A boat's propeller shaft runs in an oil-filled tube. Design the open standpipe that feeds it and keeps the oil's pressure above the lake's.

Datum: the bottom of the pipe's socket, with distances toward the bow and up.

- Socket: 8.2 diameter, 14 deep. Its axis leans 15 degrees aft from vertical.
- Outer end of the shaft tube: 36 below the datum.
- Laden water: about 56 above the datum at that outer end, and 50 above it further forward, both estimates.
- Hatch opening: begins 162 forward. The user fills the pipe through it by hand.
- The coupling, and beyond it the motor, lie forward of the socket and must stay clear. The coupling begins 34 forward, and its top rises from 9 to 20 above the datum. The motor with its plate begins 77 forward, and its top rises from 35 to 54.
- The mouth takes a vented rubber cap for an 8 mm tube, 14 deep.

No pump or grease gun is used. Oil density is about 0.9. Yearly quantity: 300.

Oil is lighter than water, so the pipe must rise well above the lake. Its mouth is about 98 above the datum and its lower lip 95. At the tube's outer end that gives (95 + 36) x 0.9 = 118 mm of water, against the lake's 92. Oil tends to seep out, and water does not come in while the oil stands above 66, where (66 + 36) x 0.9 = 92. That is 29 below the lip, so the user tops up the pipe before each trip. What seeps out goes into the lake, so the oil must be a readily biodegradable one.

An 8 x 6 aluminium tube suits socket and cap without any machining. It is light, bends cold and resists fresh water. Tumbling removes burrs from the sawn ends.

One bend is enough. The pipe leaves its socket straight, turns 75 degrees toward the bow on a 30 mm centreline radius, and then climbs at 30 degrees over the coupling, ending short of the motor. The mouth therefore faces the hatch.

The straight lengths are 27 and 77. The first covers the 14 mm socket, and the second leaves ample grip for the cap. The pipe rises all the way, so it traps no air.

The part in build123d (millimetres):

```python
"""Oiler pipe. An open standpipe of thick oil over the stern tube: its head, 0.01 bar, keeps the lake out and is all that the lip seal bears.

The origin is the bottom of the socket. z runs up the socket's axis, 15 degrees aft of vertical; x points toward the bow, 15 degrees above level.
"""

import math
from build123d import *

def sin(angle):
    return math.sin(math.radians(angle))


def cos(angle):
    return math.cos(math.radians(angle))


def at(origin, z_dir=(0, 0, 1), x_dir=None):
    return Plane(origin, x_dir=x_dir, z_dir=z_dir).location


OILER_D, OILER_BORE, OILER_RISE, OILER_RUN, OILER_TURN, OILER_R = 8, 6, 50, 100, 75, 30  # its mouth faces the hatch, 45 above the laden waterline
OILER_END = at((OILER_RUN * sin(OILER_TURN), 0, OILER_RISE + OILER_RUN * cos(OILER_TURN)), (sin(OILER_TURN), 0, cos(OILER_TURN)), (0, 1, 0))

with BuildPart() as pipe:
    with BuildLine():
        FilletPolyline((0, 0, 0), (0, 0, OILER_RISE), OILER_END.position, radius=OILER_R)
    with BuildSketch():
        Circle(OILER_D / 2)
        Circle(OILER_BORE / 2, mode=Mode.SUBTRACT)
    sweep()

result = pipe.part
```
